At the back of a robot's elbow an opening gives access to a motor. It needs a removable, sealed cover.

Datum: the elbow axis J3 and the middle plane. The mounting face is upright, 64 mm behind J3.

- The face reaches from 62 below J3 to 91 above, and 51 to either side. The gasket is 0.8 thick when tightened.
- M4 threads at heights −54 (±43.5 across), 26 (±44) and 83 (±43.5).
- The motor and its bent leads need 34 mm of clear depth behind the face, up to 50 above J3.
- As the elbow turns, the cover swings past the upper arm: everything must stay within 135 mm of J3.
- Coolant mist, chips, daily wiping.
- Yearly number: 300.

The leads set the depth and the swing sets the shape. With 3.2 mm walls and an outside height of 40 mm, the inside is 36.8 mm deep, enough for the 34 asked. A square upper edge would then lie 104 mm behind J3 and 90 above it, 138 mm from the axis, and break the 135 mm limit. The upper edge is therefore rounded at 40 mm, which brings the farthest point to about 123 mm.

It is a deep, closed shell wanted 300 times a year, so it is sand cast in A356 with 1.5° draft on the sides. The rim is faced flat for the gasket. Six bosses inside take the M4 screws. The heads sit 10 mm above the seam in notches that open outward, so the screws stay short and coolant runs out while the forearm is raised. The two upper notches open mostly upward: while the forearm dips, they hold a pool up to about 6 mm deep round their screws, which runs out when it rises again. This must change: each of the two needs a second slot, milled from its screw straight to the side like the middle notches, so that the pool drains in any position of the forearm.

The model, in CadQuery:

```python
"""Elbow cover."""

import math
import cadquery as cq

STOCK = 2
COVER_WALL = 3.2
GASKET_SET = 0.8
CLEAR = {3: 3.4, 4: 4.5, 5: 5.5, 6: 6.6, 8: 9, 10: 11}
SCALLOP = 10
SCALLOP_SEAT = 10


def pairs(*points):
    return [(x, s * y) for x, y in points for s in ((1, -1) if y else (1,))]


ELBOW_HALF = 51
ELBOW_TOP = 91
ELBOW_LOW = -62
ELBOW_COVER_HIGH, ELBOW_COVER_R = 40, 40
MOUTH_LENGTH = ELBOW_TOP - ELBOW_LOW - 2
MOUTH_WIDTH = 2 * ELBOW_HALF - 1
MOUTH_R = 7
MOUTH_X = (ELBOW_TOP + ELBOW_LOW) / 2
ELBOW_SCREWS = pairs((-54, 43.5), (26, 44), (83, 43.5))


def notch(x, y):
    """The slot that opens a screw's seat toward the nearest edge."""
    screw = cq.Vector(x, y)
    centre = cq.Vector(MOUTH_X, 0)
    probe = screw - centre + (screw - centre).normalized()
    half_x, half_y = MOUTH_LENGTH / 2 - MOUTH_R, MOUTH_WIDTH / 2 - MOUTH_R
    core = cq.Vector(max(-half_x, min(half_x, probe.x)), max(-half_y, min(half_y, probe.y)))
    rim = centre + core + (probe - core).normalized() * MOUTH_R
    way = (rim - screw).normalized()
    return (
        cq.Workplane("XY", origin=(x + 4 * way.x, y + 4 * way.y, SCALLOP_SEAT))
        .slot2D(SCALLOP + 8, SCALLOP, math.degrees(math.atan2(way.y, way.x)))
        .extrude(32)
    )


# Z = 0 lies on the elbow's rear face, and X points up.
low = GASKET_SET - STOCK


def shell(wall):
    base = low - bool(wall)
    mouth = (
        cq.Sketch()
        .rect(MOUTH_LENGTH - 2 * wall, MOUTH_WIDTH - 2 * wall)
        .vertices()
        .fillet(MOUTH_R - wall)
    )
    body = (
        cq.Workplane("XY", origin=(MOUTH_X, 0, base))
        .placeSketch(mouth)
        .extrude(ELBOW_COVER_HIGH - wall - base, taper=1.5)
        .faces(">Z")
        .edges()
        .fillet(5.5 - wall)
    )
    profile = (
        cq.Workplane("XZ")
        .polyline([
            (-100, -30),
            (ELBOW_TOP + 1, -30),
            (ELBOW_TOP - 1 - 0, ELBOW_COVER_HIGH + 1),
            (-100, ELBOW_COVER_HIGH + 1),
        ])
        .close()
    )
    if wall:
        profile = profile.offset2D(-wall)
    profile = (
        profile.extrude(60, both=True)
        .edges("|Y")
        .edges(">Z")
        .edges(">X")
        .fillet(ELBOW_COVER_R - wall)
    )
    return body.intersect(profile)


room = shell(COVER_WALL)
boss_r = (SCALLOP + 6) / 2
for x, y in ELBOW_SCREWS:
    boss = cq.Solid.makeCone(
        boss_r, boss_r + 50 * math.tan(math.radians(2)), 50, cq.Vector(x, y, low - 2)
    )
    room = room.cut(cq.Workplane(obj=boss))

cover = shell(0).cut(room)

# The seam, the screws' notches and their holes.
cover = cover.cut(
    cq.Workplane("XY", origin=(MOUTH_X, 0, GASKET_SET - 5))
    .box(MOUTH_LENGTH + 40, MOUTH_WIDTH + 40, 5, centered=(True, True, False))
)
for x, y in ELBOW_SCREWS:
    cover = cover.cut(notch(x, y))
cover = cover.cut(
    cq.Workplane("XY", origin=(0, 0, -2))
    .pushPoints(ELBOW_SCREWS)
    .circle(CLEAR[4] / 2)
    .extrude(SCALLOP_SEAT + 2.5)
)

result = cover
```
